Close the small air box on the back of a rehabilitation glove's wrist. It must be glossy, with no screws in sight.

Datum is the underside of the box's base; x across, y toward the fingers, z up.
- The base is 1.4 mm thick, 76 mm wide and 45.6 mm long, with a straight rear edge and a peaked front. A lip on it locates the cover from inside.
- Four bosses end at z = 14.4, at (±15, 14) and (±12, -13). They take 2.2 mm screws with heads 4.2 mm wide and 1.8 mm high.
- An 8.4 mm distributor tube lies along x at y = -2, z = 8, in two cradles on the base at x = ±15, and must be held down there.
- 7 mm tubes cross the walls at z = 8: four at the front, x = ±8.25 and ±24.75, which fan out; two at the rear, x = ±22, to be gripped. Under these two, saddles on the base, 6.5 mm wide and hollowed to a radius of 3.35 mm, stand in line with the cover's wall and end at z = 6.3.
- A 0.5 mm trim plate, 63 x 38 mm, goes on top.

We make 20,000 a year.

A glossy shell with many openings suits ABS, injection moulded in a polished cavity. The top is at z = 19. The walls flare from 69 mm wide there to 76 mm at the base, which also releases the part from the mould.

The screws sit in wells with 1.3 mm floors on the bosses. Their heads end at z = 17.5, below the 0.5 mm recess whose floor is at 18.5, so the trim plate hides them.

All tube openings are notches open toward the base: the core forms them without slides, and the cover drops over tubes already fitted. The front notches are 10 mm wide, so the tubes can fan out. The rear ones are 6.7 mm and squeeze the 7 mm hoses against the base's saddles. Two ribs reach down from the roof to z = 12.2, the top of the distributor, and hold it in place.

CAD program (build123d, mm):

```python
"""Box cover."""

from build123d import *

RIB_DRAFT = 0.5
BARB_LENGTH = 7
PORT_RUN = 14.5
BOX_HEIGHT = 19
BOX_WALL = 1.4
BOX_EDGE_R = 1.3
BOX_CORNERS = [(31, -19.7, 5), (35.5, 0, 40), (31.4, 18.5, 7), (0, 24.5, 40)]  # right half: x, y, radius
BOX_FLARE = [(0, 0, 0), (4, 0.4, 0.2), (8, 1.7, 0.45), (12.5, 2.9, 0.75), (BOX_HEIGHT - BOX_WALL, 3.4, 1)]  # depth, wider, longer
FACE_INSET = 2.6
FACE_THICK = 0.5
PORT_Z, PORT_PITCH, REAR_PORTS = 8, 16.5, (-22, 22)
FRONT_PORTS = [PORT_PITCH * (k - 1.5) for k in range(4)]
FRONT_NOTCH, REAR_NOTCH = 10, 6.7  # the feed tubes fan out freely; cover and base grip the two hoses
GALLERY_D = 8.4
GALLERY_Y = -2
PORT_SHOULDER = 6
CRADLES = (-15, 15)
RIB = 1.1
SCREWS = [(-15, 14), (15, 14), (-12, -13), (12, -13)]
SCREW_D = 2.2
BOSS_TOP = 14.4
WELL_D = 4.8
WELL_FLOOR = 1.3
ON_FLOOR = (Align.CENTER, Align.CENTER, Align.MIN)
IN_BOX = Pos(0, GALLERY_Y, PORT_Z)


def box_corners(wider, longer):
    right = [(x + wider * (x > 0), y + longer * ((y > 0) - (y < 0)), r + longer) for x, y, r in BOX_CORNERS]
    return right + [(-x, y, r) for x, y, r in right[-2::-1]]


def box_outline(wider, longer):
    """The box seen from above: a straight rear edge, bowed ends and a peaked front."""
    corners = box_corners(wider, longer)
    with BuildSketch() as outline:
        Polygon(*[corner[:2] for corner in corners], align=None)
        for x, y, radius in corners:
            fillet(outline.vertices().sort_by_distance((x, y, 0))[0], radius)
    return outline.sketch.face()


def port_places():
    """Where the distributor's barbs leave its gallery, looking out along +y."""
    return [Pos(x, 0, 0) for x in FRONT_PORTS] + [Pos(x, 0, 0) * Rot(Z=180) for x in REAR_PORTS]


def port_openings():
    """Each tube's way through the box's wall: its place, and its width."""
    return [(IN_BOX * place, FRONT_NOTCH if k < len(FRONT_PORTS) else REAR_NOTCH) for k, place in enumerate(port_places())]


def port_notches():
    """Openings for the tubes, open toward the base."""
    with BuildPart() as notches:
        for place, width in port_openings():
            with BuildSketch(Plane(place * Pos(Y=PORT_SHOULDER + BARB_LENGTH) * Plane.XZ.location)):
                Circle(width / 2)
                Polygon((-width / 2 - 0.15, -PORT_Z), (width / 2 + 0.15, -PORT_Z), (width / 2, 0), (-width / 2, 0), align=None)
            extrude(amount=-PORT_RUN)
    return notches.part


def flared(rows):
    with BuildPart() as solid:
        loft([Pos(Z=BOX_HEIGHT - depth) * box_outline(wider, longer) for depth, wider, longer in rows])
    return solid.part


def cover_room():
    rows = [(FACE_THICK + BOX_WALL, *BOX_FLARE[0][1:]), *BOX_FLARE[2:]]
    return flared([(depth, wider - BOX_WALL - 0.1, longer - BOX_WALL) for depth, wider, longer in rows])


def screw_wells():
    """Pockets for the screws' heads, under the face plate."""
    with BuildPart() as wells:
        with Locations(*[(x, y, BOSS_TOP + WELL_FLOOR) for x, y in SCREWS]):
            Cone(WELL_D / 2, WELL_D / 2 + 0.1, BOX_HEIGHT - BOSS_TOP, align=ON_FLOOR)
    return wells.part


roof = BOX_HEIGHT - FACE_THICK - BOX_WALL
with BuildPart() as cover:
    add(flared(BOX_FLARE))
    fillet(cover.faces().sort_by(Axis.Z)[-1].edges(), BOX_EDGE_R)
    add(cover_room(), mode=Mode.SUBTRACT)
    with BuildSketch(Plane.XY.offset(BOX_HEIGHT - FACE_THICK)):
        add(box_outline(-FACE_INSET, -FACE_INSET))
    extrude(amount=FACE_THICK, mode=Mode.SUBTRACT)
    with Locations(*[(x, y, BOSS_TOP) for x, y in SCREWS]):
        Cone(WELL_D / 2 + 1.2, WELL_D / 2 + 1.3, roof - BOSS_TOP, align=ON_FLOOR)
        Cylinder(SCREW_D / 2 + 0.15, BOX_HEIGHT, align=ON_FLOOR, mode=Mode.SUBTRACT)
    add(screw_wells(), mode=Mode.SUBTRACT)
    # Ribs that hold the distributor down
    with BuildSketch(Plane.XY.offset(roof)):
        with Locations(*[(x, GALLERY_Y) for x in CRADLES]):
            Rectangle(RIB, GALLERY_D)
    extrude(amount=PORT_Z + GALLERY_D / 2 - roof, taper=RIB_DRAFT)
    add(port_notches(), mode=Mode.SUBTRACT)

result = cover.part
```
